Under the front right arm of a 56 g drone goes a removable cover that holds the motor in and stands on the floor. Take the arm's underside as height zero and its hinge axis as the start. The arm is a channel 4 to 5 mm wide inside, and the body hides its first 5 mm. The motor axis is 42.7 mm out; the motor is 7 mm across, ends 5.4 mm down and runs hot. Its two 0.6 mm leads come out at the bottom and go back up into the channel. A 9.2 mm recess round the motor is 1.7 mm deep. Beyond the motor, 4.85 mm from its axis, the arm has a bar between 1.0 and 2.2 mm up, in a 3.0 mm wide opening. A screw boss is 21.5 mm out, 0.3 mm forward of the line from hinge to motor. The floor is 27.5 mm down, and the foot must bear 5 N sideways. A propeller guard needs a 2 mm peg 33.9 mm out. We build 200,000 a year.

One ABS moulding does all of this. A 1 mm plate lies flush in the channel from 5 mm out, so it comes off without opening the body. It ends in a cup with a 7.2 mm bore, where four ribs stop 0.1 mm short of the motor and keep it from backing out. A duct on the hinge side, 1.6 mm wide inside, brings the leads up, and two slots let heat out.

The leg is a tapered channel, 5.3 mm wide at the cup and 4.3 mm at the floor. With 5 N at the foot it sees about 25 MPa over most of its upper half, which ABS bears, and the channel takes plastic out of the thick middle, which would otherwise sink more.

A hook catches the arm's bar by 0.3 mm. Slits on both sides free it over 4.6 mm so it can bend. One 1.4 mm screw, 21.5 mm out, holds the plate. The guard's peg is tied to the duct by a web.

The model, in CadQuery:

```python
"""Front right cover."""

import math
import cadquery as cq

THIN = 1.0
THICK = 1.2
DRAFT, ROUND_DRAFT, RIB_DRAFT = 1.0, 0.8, 0.6  # degrees
FIT, PLAY = 0.05, 0.2  # gap at a seam, gap at a moving face
FAR = 60  # reach of a cut that runs right through
CLEAR_D = 1.6
SPOT_D = 3.0
MOTOR_D = 7
MOTOR_L = 16
ARM_Z, ARM_LENGTH = 27.5, 42.7
SCREW = (21.5, -0.3)
PEG_L = 3.1
COVER_X = 5
CUP_SLOTS = (8, 98)
OUTLINE = [(0, -4.2), (6, -4.5), (42.7, -3.1), (42.7, 4.5), (16.5, 3.2), (14.8, 2.4), (7, 2.4), (0, 4.1)]
ARM_H = 4.8
STOP_PAD = [(0.5, -5), (2.4, -2.4), (6.4, -2.4), (10.5, -5)]  # thickens the front arm's wall where the open arm meets its stop on the body; the plate is cut away round it
ARM_SPOT_DEPTH = 0.3  # under the screw's head
POD_TOP = 11.8
BAND_Z = (1.7, 4.9)
MOTOR_Z = POD_TOP - THICK  # the can's shoulder
SLOT_ROOT_R = 3.2
CUP_D, CUP_BORE, CUP_Z, CUP_SLOT_W, CUP_SLOT_H = 9.1, 7.2, -7.4, 1.7, 4.6
CUP_RIB_R, CUP_RIB_ANGLES = 2.6, (45, 135, 225, 315)  # these keep the motor from backing out
DUCT_R = 6.6
DUCT_W = 3.6
LOOP_R = (4.85, 5.9)
LOOP_Z = (1.0, 2.2)
HOOK_W, HOOK_R, HOOK_TOP, HOOK_BARB = 2.6, (4.25, 4.75), 3.4, 0.3  # its back leans away from the can to the first radius; its face has the second
HOOK_ROOT_Z, HOOK_SLIT = -2.3, 0.4  # two slits let the hook spring, since the loop is too thick to
PEG_D, PEG_BACK, PEG_WEB = 2.0, 8.8, 0.9  # takes a propeller guard; a web ties it to the duct
LEG_ANGLE, LEG_BACK, LEG_W = -64, (1.1, 1.9), (5.3, 4.3)  # at its root and at its foot
LEG_R, LEG_CHANNEL, LEG_TAPER = (3.0, 3.8), 2.5, 0.2  # radii of the channel's floor and lips


def tan(degrees):
    return math.tan(math.radians(degrees))


def shrunk(points, by):
    """The outline moved inward, with sharp corners."""
    corners = [cq.Vector(*p) for p in points]
    following = corners[1:] + corners[:1]
    turn = math.copysign(1, sum(a.cross(b).z for a, b in zip(corners, following)))
    normals = [cq.Vector(0, 0, turn).cross(b - a).normalized() for a, b in zip(corners, following)]
    return [(p + (m + n) * (by / (1 + m.dot(n)))).toTuple()[:2] for p, m, n in zip(corners, normals[-1:] + normals, normals)]


def turned(profile, x=0, y=0):
    """An (r, z) outline revolved about an upright axis."""
    return cq.Workplane("XZ", origin=(x, y, 0)).polyline(profile).close().revolve(360, (0, 0, 0), (0, 1, 0))


def about_z(body, angle):
    return body.rotate((0, 0, 0), (0, 0, 1), angle)


def radial_slot(width, z0, z1, r0):
    """A slot through a round wall, open at z0 and round at z1."""
    flare = width / 2 + (z1 - z0) * tan(DRAFT)
    return (
        cq.Workplane("YZ", origin=(r0, 0, 0))
        .moveTo(-flare, z0)
        .lineTo(flare, z0)
        .lineTo(width / 2, z1 - width / 2)
        .threePointArc((0, z1), (-width / 2, z1 - width / 2))
        .close()
        .extrude(3)
    )


def duct(inset, z0, z1):
    """The motor's leads rise in this, beside the can."""
    outline = cq.Sketch().rect(DUCT_R - 2 * inset, DUCT_W - 2 * inset).vertices().fillet(1.2 - inset)
    return cq.Workplane("XY", origin=(-DUCT_R / 2, 0, z0)).placeSketch(outline).extrude(z1 - z0, taper=-RIB_DRAFT)


def leg():
    """A tapered channel from the cup down to the floor."""
    sections = []
    for z, back, width, less in zip((CUP_Z + THIN / 2, -ARM_Z), LEG_BACK, LEG_W, (0, LEG_TAPER)):
        floor, front, w, gap = LEG_R[0] - less, LEG_R[1] - less, width / 2, LEG_CHANNEL / 2 + less
        points = [(back, -w), (front, -w), (front, -gap), (floor, -gap), (floor, gap), (front, gap), (front, w), (back, w)]
        sections.append(cq.Wire.makePolygon([cq.Vector(x, y, z) for x, y in points], close=True))
    return cq.Workplane(obj=cq.Solid.makeLoft(sections, True))


floor = CUP_Z + THIN

# Cup, with its hook and leg
cup = (
    turned([(0, CUP_Z), (CUP_D / 2 + CUP_Z * tan(ROUND_DRAFT), CUP_Z), (CUP_D / 2, 0), (CUP_D / 2, BAND_Z[0]), (0, BAND_Z[0])])
    .faces("<Z")
    .edges()
    .fillet(0.4)
    .union(duct(0, CUP_Z, THIN / 2))
)
slit_x = MOTOR_D / 2 - 0.6
hook_slits = (
    cq.Workplane("XY")
    .box(HOOK_R[1] - slit_x, HOOK_W + 2 * HOOK_SLIT, HOOK_TOP - HOOK_ROOT_Z, centered=(False, True, False))
    .translate((slit_x, 0, HOOK_ROOT_Z))
)
barb, under, root = LOOP_R[0] + HOOK_BARB, LOOP_Z[1] + 2 * FIT, HOOK_ROOT_Z - PLAY
hook = (
    cq.Workplane("XZ")
    .polyline([
        (CUP_BORE / 2 - FIT, root), (CUP_D / 2 - FIT, root), (HOOK_R[1], LOOP_Z[0]), (HOOK_R[1], under),
        (barb, under), (barb, under + 0.25), (HOOK_R[1] - FIT, HOOK_TOP),
        (HOOK_R[0], HOOK_TOP), (HOOK_R[1] - THIN + FIT, LOOP_Z[0] + 0.4),
    ])
    .close()
    .extrude(HOOK_W / 2, both=True)
)
cup = cup.cut(hook_slits).union(hook).union(about_z(leg(), LEG_ANGLE))
for angle in CUP_SLOTS:
    cup = cup.cut(about_z(radial_slot(CUP_SLOT_W, CUP_Z - FIT, CUP_Z + CUP_SLOT_H, SLOT_ROOT_R), angle))

# Room for the motor and its leads
room = turned([
    (0, BAND_Z[0]), (CUP_BORE / 2 + 0.1, BAND_Z[0]), (CUP_BORE / 2, BAND_Z[0] - 0.1),
    (CUP_BORE / 2 - (BAND_Z[0] - floor) * tan(RIB_DRAFT), floor), (0, floor),
])
rib = (
    cq.Workplane("XY")
    .box(CUP_D - CUP_RIB_R, THIN, MOTOR_Z - MOTOR_L - 2 * FIT - floor, centered=(False, True, False))
    .translate((CUP_RIB_R, 0, floor))
)
for angle in CUP_RIB_ANGLES:
    room = room.cut(about_z(rib, angle))
room = room.union(duct(THIN, floor, BAND_Z[0]))

# Plate
inset = THICK + 2 * FIT + 0.01
plan = [(x + inset * (x == ARM_LENGTH) - inset * (x == 0), y) for x, y in OUTLINE]
reach = (
    cq.Workplane("XY")
    .box(ARM_LENGTH - 2.5 - COVER_X, 2 * FAR, 2 * FAR, centered=(False, True, True))
    .translate((COVER_X, 0, 0))
)
stop_pad = cq.Workplane("XY", origin=(0, 0, -1)).polyline(shrunk(STOP_PAD, -2 * FIT)).close().extrude(ARM_H + 1)
cover = (
    cq.Workplane("XY")
    .polyline(shrunk(plan, inset))
    .close()
    .extrude(THIN)
    .intersect(reach)  # it ends clear of the shell, and comes off the open arm
    .cut(stop_pad)
    .union(cup.translate((ARM_LENGTH, 0, 0)))
    .cut(room.translate((ARM_LENGTH, 0, 0)))
)

# Peg and its web
peg_x, peg_r = ARM_LENGTH - PEG_BACK, (PEG_D + 0.1) / 2
peg_end = peg_r - (0.8 + PEG_L) * tan(DRAFT)
peg = turned([(0, 0.8), (peg_r, 0.8), (peg_end, -PEG_L + 0.2), (peg_end - 0.2, -PEG_L), (0, -PEG_L)], peg_x)
web = (
    cq.Workplane("XY")
    .box(PEG_BACK - DUCT_R + THIN / 2, THIN, THIN / 2 + PEG_WEB, centered=(False, True, False))
    .translate((peg_x, 0, -PEG_WEB))
)
cover = cover.union(peg).union(web)

# Screw hole, spot-faced from below
at_screw = cq.Workplane("XY", origin=(*SCREW, 0))
cover = cover.cut(at_screw.circle(SPOT_D / 2).extrude(ARM_SPOT_DEPTH))
at_screw = cq.Workplane("XY", origin=(*SCREW, 0))
cover = cover.cut(at_screw.circle(CLEAR_D / 2).extrude(ARM_H))

result = cover.mirror("XZ")
```
